Five conical louvres shade the coldest surfaces of a cryopump from the room. They need one carrier that holds them concentric across the mouth of an 80 K shield and leads their heat to it.

Datum: the plane of the louvres' front faces, 10 mm behind the pump's inlet face. These faces are narrow flat rings, about 1.7 mm wide, with inner diameters of 24, 40, 56, 72 and 88 mm. They lie against the carrier's rear. The largest louvre is 108 mm across.

The shield's mouth is 188 mm. Four brackets stand in it at 90°, each with a 10 mm wide tab and an M3 thread on a 170 mm circle. The tabs lie 0.1 mm behind the datum, under indium foil. Air must still pass between the louvres and the shield. Nothing, screw heads included, may reach the inlet face.

The louvres weigh 0.15 kg, and up to 5 W comes in from the room. High vacuum; 600 a year.

The carrier has to conduct 5 W while blocking little gas. I use two crossed copper spokes, 10 mm wide and 2 mm thick, cut in one piece from sheet. Each of the four arms takes about 1.2 W over the 40 mm from the largest louvre's seat to its screw: 1.2 × 0.040 / (500 × 0.00002) = 4.8 K. Half the thickness would double that.

In the open ring between the louvres and the shield, the arms cover about 14 of 186 cm².

The hub is a 30 mm disc without a hole. It closes the smallest louvre's 24 mm opening, which would otherwise let room heat straight through to the cold array, and it gives that louvre a seat all round. The other four are soldered where the arms cross them.

The spokes span 180 mm, 4 mm short of the shield at each end. Four 3.4 mm holes on 170 mm take the M3 screws. With 2 mm of sheet, there are 8 mm for the heads in front. The spider is nickel-plated with its louvres after soldering.

The model, in FreeCAD:

```python
"""Spider."""

import FreeCAD as App
import Part
from FreeCAD import Vector
from math import cos, radians, sin

CLEAR = {3: 3.4, 4: 4.5, 5: 5.5, 6: 6.6}  # clearance holes by screw size
SPIDER_T = 2
SPIDER_D = 180
SPIDER_HUB = 30
SPIDER_PCD = 170
SPOKE_W = 10


def circle_of(d, n, start=0):
    return [Vector(d / 2 * cos(radians(start + 360 * k / n)), d / 2 * sin(radians(start + 360 * k / n)), 0) for k in range(n)]


hub = Part.makeCylinder(SPIDER_HUB / 2, SPIDER_T)

spoke = Part.makeBox(SPIDER_D, SPOKE_W, SPIDER_T, Vector(-SPIDER_D / 2, -SPOKE_W / 2, 0))
corners = [e for e in spoke.Edges if e.BoundBox.ZLength > SPIDER_T / 2]
spoke = spoke.makeFillet(2, corners)
spokes = [spoke.rotated(Vector(0, 0, 0), Vector(0, 0, 1), angle) for angle in (0, 90)]

holes = [Part.makeCylinder(CLEAR[3] / 2, SPIDER_T, point) for point in circle_of(SPIDER_PCD, 4)]

result = hub.multiFuse(spokes).cut(holes).removeSplitter()
Part.show(result)
```
